- Foot of a short folding antenna mast on a drone's hub plate.
- Datum: the plate's top face, under the hinge.
- Plate: 2 mm thick, two holes 8 mm in front of and behind the datum, for M3 x 6 screws from below.
- Hinge: a crosswise M3 bolt, 12.1 mm above the datum.
- The mast's lower end is 8 mm thick and reaches 7 mm below the bolt. Its flat sides land on this part, upright and at 90 degrees to the rear.
- A rubber washer, 14 mm across and 1 mm thick, goes each side of it and must be squeezed by 0.2 mm to hold the mast by friction.
- A hand pushes with 6 N, 130 mm above the hinge.
- Outdoors.
- 500 a year.

The washers' squeeze must not depend on how hard someone tightens the bolt, so the slot itself sets it: 8 + 2 x 0.8 = 9.6 mm. An extruded channel would not hold that width: such a gap comes off the press to about ±0.3 mm, so a washer could be squeezed by anything from 0.05 to 0.35 mm. A year's parts also need only about 14 m of channel with the saw cuts, or 6 kg, far less than a press will run. So I saw 20 x 15 mm flat bar of 6061-T6 into 26 mm pieces, mill the slot to 9.6 ±0.05 mm, round the upper edges and drill them.

The cheeks are 2.7 mm thick and reach 20 mm above the plate, just enough to cover the washers. The floor is 5 mm thick, which leaves 0.1 mm under the mast's heel, so the floor is the stop in both positions. It is tapped M3 right through. The screws reach 4 mm into it and so stay clear of the heel. The hinge hole is 3.2 mm, drilled through both cheeks in line.

The model, in CadQuery:

```python
"""Mast fork."""

import cadquery as cq

FORK_W = 15
FORK_L = 26
FORK_H = 20
FORK_FLOOR = 5
KNUCKLE_T = 8
KNUCKLE_W = 14
HEEL_GAP = 0.1
WASHER_T = 1
WASHER_SQUEEZE = 0.2
FORK_SCREW = 8
MAST_PIVOT = FORK_FLOOR + KNUCKLE_W / 2 + HEEL_GAP

slot = cq.Workplane("XY", origin=(0, 0, FORK_FLOOR)).box(
    KNUCKLE_T + 2 * (WASHER_T - WASHER_SQUEEZE), 2 * FORK_L, FORK_H, centered=(True, True, False)
)
pivot = cq.Workplane("YZ").center(0, MAST_PIVOT).circle(1.6).extrude(FORK_W, both=True)
screws = (
    cq.Workplane("XY")
    .pushPoints([(0, FORK_SCREW), (0, -FORK_SCREW)])
    .circle(1.5)  # M3
    .extrude(FORK_H, both=True)
)

fork = (
    cq.Workplane("XY")
    .box(FORK_W, FORK_L, FORK_H, centered=(True, True, False))
    .cut(slot)
    .edges("|Y and >Z")
    .fillet(0.8)
    .cut(pivot)
    .cut(screws)
)

result = fork
```
